A robot's cargo box needs its top closed, so that hands and cups stay away from the door mechanism above. We build 60 a year.

Take the top edge of the box's sheet lining as zero height and the box's middle as x = y = 0, front +y. The lining's inside is at x ±203 and y -203, with rear corners of radius 50; it ends at y 181.5. Four posts stand outside it, with inner faces at x ±204.5. Each has an M4 thread at y ±65, 14 mm up. Cables rise behind y -205.

Above, door arms swing 16 mm up, clear of the posts, and two shaft ends at (±115, 11) come down to 6.5 mm. In front, stay behind y 205. A camera with a 14 mm barrel and an 18 mm square body looks down at (0, -40). Six M4 button-head screws, 33 mm up at (±36, 100), (±36, 118) and (±150, -130), must be reached from inside the box. The only load is a hand's push.

The part is a light lid that must stay thin under moving arms. I use 1.5 mm aluminium 5052, laser-cut, bent and powder coated.

The sheet rests on the lining's top edge. It follows the rear corners too, with a radius of 50 mm. The front strip, 390 mm wide, is drawn only from the box's middle forward: run back to y -203, it would leave square corners at x ±195, which stand up to 14 mm out past the lining. On each side a flange 180 mm long turns up 28 mm against the posts. Two 4.5 mm holes in each flange meet the threads, so the screws go in above the sheet, before the doors and the frame over them are fitted. Reliefs beside the flanges let them bend without tearing the sheet.

At the front a strip runs on to y 190 and turns up by 12 mm. This lip stiffens the free edge and shows a bend to the hand instead of a cut edge. It ends 4 mm below the arms.

The camera gets a 14.3 mm hole, and its body rests on top. Six 11 mm holes let a driver and the 7.6 mm screw heads through, so the lid can stay in place while those screws are undone.

CAD program (CadQuery, mm):

```python
"""Ceiling. The lining's top edge, the brief's zero height, lies at z = 896 here; x and y are as in the brief."""

import cadquery as cq

CLEAR = {3: 3.4, 4: 4.5, 5: 5.5, 6: 6.6}


def four(x, y):
    return [(x, y), (-x, y), (-x, -y), (x, -y)]


def pair(x, y):
    return [(x, y), (-x, y)]


TOP_Z = 1000
BODY_HALF = 261
LENS_D = 14
HEAD_SCREWS, DECK_FEET = pair(36, 100) + pair(36, 118), pair(150, -130)  # the six screws above, undone from inside the box
PROFILE = (20, 40)
DRIVER_HOLE = 11  # under each of the six screws above
LINER_T = 1.5
LINER_HALF = 203
LINER_R = 50
LINER_FRONT = 180
CEILING_Z = 896
CEILING_SCREW_Z = 910
CEILING_FLANGE = (180, 924)
CEILING_LIP = 908
CEILING_FRONT, CARGO_CAMERA = 190, (0, -40)
UPPER_POSTS = four(LINER_HALF + LINER_T + PROFILE[0] / 2, 65)
ON_TOP = (True, True, False)
FORWARD = (True, False, False)


def drilled(d, spots):
    """Cutters for through holes along z."""
    return cq.Workplane("XY").pushPoints(spots).circle(d / 2).extrude(TOP_Z)


CEILING_HOLES = pair(UPPER_POSTS[0][1], CEILING_SCREW_Z)

out, (length, top) = LINER_HALF + LINER_T, CEILING_FLANGE
floor = cq.Workplane("XY", origin=(0, 0, CEILING_Z))
inside = cq.Workplane("XY", origin=(0, 0, CEILING_Z + LINER_T))

# from the middle forward, clear of the rounded rear corners
lip_width = 2 * (LINER_HALF - 8)
lip = (
    floor.box(lip_width, CEILING_FRONT, CEILING_LIP - CEILING_Z, centered=FORWARD)
    .edges("|X and <Z and >Y")
    .fillet(2 * LINER_T)
    .cut(
        inside.box(lip_width, CEILING_FRONT - LINER_T, CEILING_LIP - CEILING_Z - LINER_T, centered=FORWARD)
        .edges("|X and <Z and >Y")
        .fillet(LINER_T)
    )
)

sheet = (
    cq.Workplane("XY", origin=(0, -out, CEILING_Z))
    .box(2 * out, out + LINER_FRONT, LINER_T, centered=FORWARD)
    .edges("|Z and <Y")
    .fillet(LINER_R)
)

# reliefs beside the flanges
reliefs = floor.pushPoints(pair(out, 0)).rect(12, length + 4).extrude(5)

flanges = (
    floor.box(2 * out, length, top - CEILING_Z, centered=ON_TOP)
    .edges("|Y and <Z")
    .fillet(2 * LINER_T)
    .cut(
        inside.box(2 * LINER_HALF, length, top - CEILING_Z - LINER_T, centered=ON_TOP)
        .edges("|Y and <Z")
        .fillet(LINER_T)
    )
)

ceiling = (
    lip.union(sheet)
    .cut(reliefs)
    .union(flanges)
    .cut(cq.Workplane("YZ").pushPoints(CEILING_HOLES).circle(CLEAR[4] / 2).extrude(BODY_HALF, both=True))
    .cut(drilled(LENS_D + 0.3, [CARGO_CAMERA]))
    .cut(drilled(DRIVER_HOLE, HEAD_SCREWS + DECK_FEET))
)

result = ceiling
```
